When a ball-guided slider is taken off its raceways, the loaded row of 3 mm balls would fall out of its open groove. Something must keep the row in, without touching anything in normal running.

- The only free space is a slot in the raceway, 1.2 mm wide, whose bottom lies 2.4 mm from the ball line.
- Plastic ball returns close both ends of the slider; their outer faces are 78 mm apart. Each has a hole 1 mm wide and 1.55 deep in that face, centred 0.65 mm inward of the ball line, and a bed 1 mm wide and 0.65 deep from there out to the slot.
- A lip on each return, 0.9 mm wide, lies in the slot too and reaches 1.85 mm from the ball line.
- The row has 21 balls. The slider's face lies 0.4 mm inward of the ball line, so the groove holds less than half of each ball.
- Rubber wipers lie flat on those faces.
- Fitted by hand, without screws; greased.
- Two per slider, so 2,000 a year.

Between the balls' surface at 1.5 mm and the slot's bottom at 2.4 there is 0.9 mm, too little for a moulded cage. A wire 0.4 mm thick fits. With its middle 2.1 mm from the ball line it clears the balls by 0.4, the returns' lips by 0.05 and the bottom by 0.1. But the hooks of a round wire would have 0.1 mm of play outward in their holes, so it could just reach the bottom.

A round wire would also be too limp to hold the row. With the slider on its side the balls weigh 0.023 N on a run of 77.5 mm, which would sag 5 × 0.023 × 77.5³ / (384 × 190,000 × 0.00126) = 0.6 mm, and 0.34 already lets a ball past; only the grease would keep the middle balls in. So the wire is flat, 0.8 mm wide and 0.4 thick with round edges. That sags 5 × 0.023 × 77.5³ / (384 × 190,000 × 0.0034) = 0.2 mm and holds until 0.4. It has 0.2 mm to spare on each side in the slot and 0.1 in the beds. Its hooks have only 0.03 mm of play outward, so it stays 0.07 clear of the slot's bottom.

It is spring stainless 301, bent on a wire former. The long run is straight. At each end it turns inward through the return's bed and then back into the hole, so that the two hooks face each other and the wire's own spring holds it. The bends have a 0.6 mm radius.

Over the hooks it measures 77.9 mm against the 78 between the outer faces. The wire therefore lies 0.05 mm below each face, and the wipers stay flat.

CAD program (CadQuery, mm):

```python
"""Retaining wire. It keeps the loaded row in the slider's groove when the slider is off the raceways."""

import cadquery as cq

PX, PZ = (1, 0, 0), (0, 0, 1)
BALL_Y = 15.1
WIRE_W, WIRE_T, WIRE_REACH, WIRE_BEND_R = 0.8, 0.4, 2.1, 0.6  # flat: a round wire would sag and let the middle balls past
TUNNEL_Y = 9.8
TURN_R = (BALL_Y - TUNNEL_Y) / 2
SLIDER_L = 66
RETURN_L = 6
HOOK_Y = 2.15
HOOK_X = 4.55


def both_sides(half):
    return half + [(-u, v) for u, v in reversed(half)]


def wire_corners():
    """From one hook's tip to the other's, about the middle of a ball circuit."""
    tip, leg, back = SLIDER_L / 2 + HOOK_X, SLIDER_L / 2 + RETURN_L - WIRE_T / 2 - 0.05, TURN_R + WIRE_REACH
    return both_sides([(tip, HOOK_Y), (leg, HOOK_Y), (leg, back)])


path = cq.Wire.makePolygon([cq.Vector(x, y, 0) for x, y in wire_corners()]).fillet(WIRE_BEND_R)

result = (
    cq.Workplane(cq.Plane(origin=(*wire_corners()[0], 0), xDir=PZ, normal=PX))
    .slot2D(WIRE_W, WIRE_T)
    .sweep(path)
)
```
